- Links a servo's output gear to the potentiometer that reads its angle. Any lash here becomes an error in position.
- Gear side: a steel socket 9.8 mm across and 1.8 mm deep, with one flat 4.0 mm from the axis. The coupler stays in it for good.
- Potentiometer side: a 3.0 mm shaft with one flat, 1.0 mm from the axis, on the side away from the socket's flat. It enters from the socket's mouth and passes right through.
- The gear has 0.15 mm of end play, which must not push or pull on the shaft.
- Turns 90 degrees each way, with only the potentiometer's friction as load; some grease.
- 5,000 a year, assembled blind from below.

The shaft must be free to slide but not to turn, so it needs a light spring against its flat. Acetal is springy and slippery, and a moulding can include the spring.

Two slots, 8 and 7 mm long, free a leaf 0.8 mm thick. It is moulded 0.12 mm into the flat's place. The shaft backs off by 0.02 mm, half the play in its hole, and bends the leaf aside by the other 0.10 mm. As a beam about 7 mm long, held at both ends, it presses with roughly 11 N when new; the squeeze of the socket should add to that. The bend strains its roots by 12 x 0.8 x 0.10 / 7² = 2.0%, and acetal held like that relaxes, so count on about half the force. At the flat's edge, 1.1 mm from the axis, 5.5 N still holds about 6 N mm, and the potentiometer's friction must stay below that.

The disc is 1.7 mm thick and 0.1 mm over the socket's diameter, for a press fit, with a flat as its key. One flat at each interface means it goes together at one angle only, and a 45 degree lead-in guides the unseen shaft. The disc would also go in upside down, with that lead-in hidden at the bottom of the socket, so it must be pressed in with its chamfered rim first. A second flat, 4.3 mm from the axis, takes the gate and keeps its vestige clear of the socket's wall.

The shaft's hole is moulded at 3.12 mm, because the press fit closes it by about 0.08 mm. A hole of 3.02 mm would end about 0.06 mm under the shaft and pinch it, and the gear's end play would push and pull on it. At 3.12 mm about 0.04 mm of play is left, which the leaf takes up, so only the leaf's grip resists the sliding.

The part in CadQuery (millimetres):

```python
"""Coupler. Pressed into the output gear. Its leaf keeps the potentiometer's shaft free of lash, and lets it slide with the gear's end play."""

import cadquery as cq

LEAD_IN = 0.3
SOCKET_D, SOCKET_FLAT = 9.8, 4  # the flat lies toward -X
POT_SHAFT_D = 3
POT_FLAT = 1
COUPLER_T, COUPLER_PLAY, COUPLER_PRESS = 1.7, 0.12, 0.1  # the press fit takes about 0.08 of the play
GATE_FLAT = 4.3  # opposite the key: it keeps the gate's vestige 0.6 off the socket's wall
LEAF_T, LEAF_GAP, LEAF_PRELOAD = 0.8, 0.9, 0.12  # the coupler's leaf, which presses on the flat
LEAF_SLOTS = (8, 7)  # lengths of the slots that free it, inner and outer


def flatted(d, flat, height, turn=0):
    """A cylinder with one flat, which faces the way that turn points: it goes together at one angle only."""
    beyond = cq.Workplane().box(d, d, height, centered=(False, True, False)).translate((flat, 0, 0))
    return cq.Workplane().circle(d / 2).extrude(height).cut(beyond).rotate((0, 0, 0), (0, 0, 1), turn)


leaf = POT_FLAT - LEAF_PRELOAD
body = (
    flatted(SOCKET_D + COUPLER_PRESS, SOCKET_FLAT + COUPLER_PRESS / 2, COUPLER_T, 180)
    .copyWorkplane(cq.Workplane("YZ", origin=(GATE_FLAT, 0, 0)))
    .split(keepBottom=True)
    .faces(">Z")
    .edges()
    .chamfer(0.2)
)
body = body.cut(flatted(POT_SHAFT_D + COUPLER_PLAY, leaf - LEAF_GAP / 2, COUPLER_T))
for x, length in zip((leaf - LEAF_GAP / 2, leaf + LEAF_T + LEAF_GAP / 2), LEAF_SLOTS):
    body = body.cut(cq.Workplane().center(x, 0).slot2D(length, LEAF_GAP, 90).extrude(COUPLER_T))

# Lead-in for the shaft and its flat
depth = LEAD_IN + 0.05
r = POT_SHAFT_D / 2 + LEAD_IN
flat = leaf + LEAD_IN - 0.05
lead_in = (
    cq.Workplane("XZ")
    .polyline([(-2 * r, 0), (flat, 0), (flat - depth, depth), (-2 * r, depth)])
    .close()
    .extrude(2 * r, both=True)
    .intersect(cq.Workplane(obj=cq.Solid.makeCone(r, r - depth, depth)))
)

result = body.cut(lead_in)
```
